Please design the outer tube of a machine cutting torch. It joins the head to the cap and is what the torch holder grips. Gas runs in separate tubes inside, so it holds no pressure.

From the head's lower end: the head is 26.9 mm across and 36 long. The cap's shoulder lies at 74 mm, with a 26.9 mm spigot reaching 3.5 mm below it. The tube goes on last, from below, over the finished and leak-tested gas ways, and is brazed to both. The holder is a slit 30 mm bore that covers 31.5 to 62.5 mm, its slit to the rear.

It works near the flame. 3,000 a year.

The tube has to slide over the whole head, so its bore is 27 mm throughout: 0.1 mm over head and spigot, which is a brazing gap at both ends. The outside is 29.95 mm to slip into the holder, which leaves a wall of about 1.5 mm. Length is 74 mm, from the cap's shoulder to flush with the head's lower end.

Brass tube, turned to size, matches head and cap in brazing and in expansion.

Brazing both ends would seal hot air inside. A 2 mm vent through the rear wall lets it out, and later lets any leak from the inner tubes escape instead of collecting. It lies 67.5 mm up, 4 mm clear of the holder's top edge, so the grip doesn't cover it. It also points the same way as the holder's slit.

The model, in FreeCAD:

```python
"""Torch barrel. z = 0 lies 40 mm above the head's lower end, z points up to the cap, and -y is the rear."""

import FreeCAD as App
import Part
from FreeCAD import Vector

FRONT = Vector(0, 1, 0)
PLAY = 0.05  # running and slip fits, off the shaft
TORCH_D = 30
TORCH_BORE = 27
TORCH_CAP_Z = 34
TORCH_HEAD_Z = (-40, -4)

BARREL_VENT = Part.makeCylinder(2 / 2, 3, Vector(0, -TORCH_D / 2, TORCH_CAP_Z - 6.5), FRONT)  # above the clamp and in line with its slit

# it holds no gas, and slides on over the head once the gas ways are brazed and leak-tested
start = Vector(0, 0, TORCH_HEAD_Z[0])
length = TORCH_CAP_Z - TORCH_HEAD_Z[0]
tube = Part.makeCylinder((TORCH_D - PLAY) / 2, length, start)
tube = tube.cut(Part.makeCylinder(TORCH_BORE / 2, length, start))
tube = tube.cut(BARREL_VENT)

result = tube
Part.show(result)
```
